A water chiller has two horizontal manifolds, one above the other. Each hangs at one end on a clamp that resists turning poorly. Two like pieces, one fixed to each manifold, meet between them and make the pair one rigid frame.

- Datum: midway between the manifold axes, in their common plane.
- The manifolds are stainless tubes of 48.3 mm diameter, with axes 87 mm above and below the datum.
- Either manifold must come off alone, with ordinary tools.
- Worst load in the plane of the axes, from a 200 N pull on a hose: at the datum 280 N along the manifolds, 100 N lengthwise and 9.5 N m.
- Wet hall, splashes of water.
- 1200 a year.

The piece has to weld to stainless tube and stay bright when splashed, so it is 304, laser-cut flat from 3 mm sheet. One shape serves both manifolds: turned over, it laps its twin face to face in the plane of the axes.

Each bar is 30 mm wide and runs from the tube's surface, 62.85 mm from the datum, to 35 mm past it. That gives a 70 mm lap. Two 5.5 mm holes, 46 mm apart, take M5 screws, which undo to part the manifolds.

The weld end is loaded most: 9.5 + 280 × 0.063 = 27 N m. Across a 3 × 30 section (450 mm³) that is 60 MPa, well under the yield of 304. The 30 mm width lies in the plane of the load, which is why thin sheet is enough. The two free corners are rounded to 2 mm.

The part in build123d (millimetres):

```python
"""Strap. One of the two lapped bars between the manifolds; the origin lies between its holes."""

from build123d import *

CLEAR = {3: 3.4, 4: 4.5, 5: 5.5, 6: 6.6, 8: 9}
OUTLET_Z = 663
INLET_Z = 489
HEADER_D = 48.3
STRAP_W = 30
STRAP_T = 3
STRAP_HOLES = 46


def block(xs, ys, zs, mode=Mode.ADD):
    with Locations((min(xs), min(ys), min(zs))):
        Box(*(abs(b - a) for a, b in (xs, ys, zs)), align=Align.MIN, mode=mode)


reach, tail = (OUTLET_Z - INLET_Z - HEADER_D) / 2, STRAP_HOLES / 2 + 12
with BuildPart() as strap:
    block((-STRAP_W / 2, STRAP_W / 2), (-tail, reach), (0, STRAP_T))
    fillet(strap.edges().filter_by(Axis.Z).group_by(Axis.Y)[0], 2)
    with GridLocations(0, STRAP_HOLES, 1, 2):
        Hole(CLEAR[5] / 2)

result = strap.part
```
